At each rear corner of a power shelf, a cap closes the end of the wiring duct and holds the 380 V inlet. It takes knocks in handling and a 100 N rearward pull on the feed plug.

Datum: x rearward from the duct's end, y outward from the tray's wall, z from mid height.

- Duct inside: y 1 to 45.5, z ±21.15.
- The tray's wall runs on to x 51 with an M3 thread at x 23, z 0, reached from outside.
- Inlet: body 36 wide (y) × 32 high, centred on y 20, reaching 20 forward from the outer face of the wall that holds it. Two rims, 2.1 apart, grip that wall. It arrives with its wires already crimped on.
- Six 7 mm wires leave it in rows at z ±11 and run forward into the duct.
- Room: y up to 46.5, height 44.7, x up to 65.
- Indoor, near live parts: flame-retardant and insulating.
- 2,000 a year.

An insulating box with a notch, a plug-in end and a screw well suits injection moulding, in PC-ABS V0 for toughness. It opens towards the tray, so the mould parts on that rim; walls are about 2 mm with 1° draft.

The wired inlet cannot be threaded through a closed hole. The rear wall therefore has a notch, 32.2 mm high and open towards the tray, and the inlet slides in sideways with its rims astride the wall.

At the front a spigot enters the duct by 26 mm. It is 41.3 mm high, 0.5 mm clear above and below, and passes knocks into the steel.

One M3 screw at x 23 holds the cap to the tray, at the bottom of a 9 mm well. The well stands at mid height so that the wires pass above and below it. Alone, it would take the 100 N pull on the 2 mm floor at 100 / (3 × 2) = 17 MPa, which PC-ABS can take.

The well itself is too weak to take that pull alone. It stands on the cap's outer wall, and the screw holds its far end, some 43 mm away. With its foot held fast, the pull would bend it there by 100 × 43 = 4,300 N·mm. Widened by its draft, the tube is 13.35 mm outside and 10.5 mm inside at the foot, with a section modulus of 144 mm³: 30 MPa, where PC-ABS yields near 50 and should carry no more than half of that. A thicker well would only pass the bending on to the outer wall, which is 1.5 mm thick there.

The spigot therefore has a second screw, a flush M3 × 6 through the duct's outer wall at x -13, z 0. Inside the spigot, an 8 mm boss reaches in to y 37 and holds an M3 insert 4 mm wide and 6 mm long. The pull then runs along the cap's walls into the steel, and bears on the insert's seat at 100 / (4 × 6) = 4 MPa. The boss lies between the two rows of wires, and its closed end keeps the screw off them. Its outer end stands 0.2 mm proud of the spigot, which leaves the screw only 0.2 mm to draw up to the duct. The duct's designer is asked for the hole: 3.4 mm, countersunk to 4.8 mm, at mid height and 13 mm from the duct's rear end.

The model, in OpenSCAD:

```openscad
// Corner cap. Open side on z = 0, the tray's screw on the axis. The inlet slides into the rear wall; the wires leave through the spigot.

$fn = 96;

WIDTH = 537;
HEIGHT = 44.3;
SHEET = 1;
WALL_Y = 222;  // outside of the tray's walls
M3_CLEAR = 3.4;
CHANNEL_W = WIDTH / 2 - WALL_Y;
// of moulded pieces
DRAFT = 1;
ROOT_R = 0.5;
CAP_L = 53;
CAP_WALL = 2;
CAP_SCREW_X = 23;
WELL_D = 9;
WELL_WALL = 1.4;
RECESS_L = 34;
RECESS_W = 28;
RECESS_DEEP = 0.5;
// plugs into the channel, which takes a knock on the cap
SPIGOT_L = 26;
SPIGOT_H = HEIGHT - 2 * SHEET - 1;
SPIGOT_IN = SHEET + 0.2;
SPIGOT_OUT = CHANNEL_W - SHEET - 0.4;
// for the screw through the duct's outer wall
BOSS_X = -13 - CAP_SCREW_X;
BOSS_D = 8;
BOSS_IN = 37;
BOSS_PROUD = 0.2;
M3_INSERT = 4;
INSERT_DEEP = 6.5;
INLET_W = 36;
INLET_H = 32;
INLET_Y = 20;

EDGE_R = 1;
ARC_STEPS = 16;
eps = 0.01;

middle = [CAP_L / 2 - CAP_SCREW_X, 0, 0];
inlet_top = INLET_Y + INLET_W / 2 + 0.1;
inlet_grow = 2 * inlet_top * tan(DRAFT / 2);

// Points [inset, z] up a drafted wall and round the fillet at its top
function drafted(height, fillet, from = 0) =
    let (z = height - fillet, inset = z * tan(DRAFT) + fillet / cos(DRAFT))
    concat(
        [[from * tan(DRAFT), from]],
        [for (i = [0 : ARC_STEPS])
            let (a = DRAFT + (90 - DRAFT) * i / ARC_STEPS)
            [inset - fillet * cos(a), z + fillet * sin(a)]]
    );

module rounded(length, width, radius) {
    offset(r = radius)
        square([length - 2 * radius, width - 2 * radius], center = true);
}

// Drafted block with round corners and a filleted top; length and width are those at z = 0
module rounded_block(length, width, radius, height, fillet, from = 0) {
    hull()
        for (x = [-1, 1], y = [-1, 1])
            translate([x * (length / 2 - radius), y * (width / 2 - radius), 0])
                rotate_extrude()
                    polygon(concat(
                        [[0, from]],
                        [for (p = drafted(height, fillet, from)) [radius - p[0], p[1]]],
                        [[0, height]]
                    ));
}

// Drafted block with sharp corners; length and width are those at z = 0
module drafted_block(length, width, height, draft = DRAFT, from = 0) {
    bottom = [length, width] - 2 * from * tan(draft) * [1, 1];
    top = [length, width] - 2 * height * tan(draft) * [1, 1];
    translate([0, 0, from])
        linear_extrude(height - from, scale = [top[0] / bottom[0], top[1] / bottom[1]])
            square(bottom, center = true);
}

// Round post that grows upwards by the draft.
module widening(radius, height, z = 0) {
    translate([0, 0, z])
        cylinder(h = height, r1 = radius, r2 = radius + height * tan(DRAFT));
}

module spigot_block() {
    length = SPIGOT_L + CAP_WALL;
    translate([CAP_WALL - CAP_SCREW_X - length / 2, 0, 0])
        drafted_block(length, SPIGOT_H, SPIGOT_OUT, from = SPIGOT_IN);
}

module cap_block() {
    translate(middle)
        rounded_block(CAP_L, HEIGHT, CAP_WALL, CHANNEL_W, EDGE_R);
}

module cavity() {
    translate(middle)
        rounded_block(CAP_L - 2 * CAP_WALL, HEIGHT - 2 * CAP_WALL, 1.5,
                      CHANNEL_W - CAP_WALL, ROOT_R, from = -eps);
}

// Post around the screw's well, filleted into the ceiling
module well_post() {
    radius = WELL_D / 2 + WELL_WALL;
    height = CHANNEL_W - CAP_WALL;
    wall = [for (p = drafted(height, ROOT_R)) [radius + p[0], p[1]]];
    rotate_extrude()
        polygon(concat(
            [[0, 0]],
            wall,
            [[wall[len(wall) - 1][0], height + eps], [0, height + eps]]
        ));
}

module recess() {
    translate(middle + [0, 0, CHANNEL_W - RECESS_DEEP])
        linear_extrude(RECESS_DEEP + eps)
            rounded(RECESS_L, RECESS_W, 3);
}

module screw_hole() {
    translate([0, 0, -eps])
        cylinder(h = CAP_WALL + 2 * eps, d = M3_CLEAR);
}

module wire_way() {
    translate([2 * CAP_WALL - CAP_SCREW_X - SPIGOT_L, 0, 0])
        drafted_block(2 * SPIGOT_L, SPIGOT_H - 2 * CAP_WALL, SPIGOT_OUT - CAP_WALL, from = -eps);
}

// The spigot's screw takes the pull on the inlet; its boss is closed towards the wires
module boss() {
    translate([BOSS_X, 0, 0]) {
        widening(BOSS_D / 2, SPIGOT_OUT - CAP_WALL - BOSS_IN + eps, BOSS_IN);
        translate([0, 0, SPIGOT_OUT - eps])
            cylinder(h = BOSS_PROUD + eps, d = BOSS_D);
    }
}

module insert_hole() {
    translate([BOSS_X, 0, SPIGOT_OUT + BOSS_PROUD - INSERT_DEEP])
        cylinder(h = INSERT_DEEP + eps, d = M3_INSERT);
}

module inlet() {
    translate([CAP_L - CAP_SCREW_X, 0, 0])
        drafted_block(4 * CAP_WALL + inlet_grow, INLET_H + 0.2 + inlet_grow,
                      inlet_top, DRAFT / 2, from = -eps);
}

module corner_cap() {
    difference() {
        union() {
            difference() {
                union() {
                    cap_block();
                    spigot_block();
                }
                cavity();
                wire_way();
            }
            well_post();
            boss();
        }
        widening(WELL_D / 2, CHANNEL_W, CAP_WALL);
        recess();
        screw_hole();
        insert_hole();
        inlet();
    }
}

corner_cap();
```
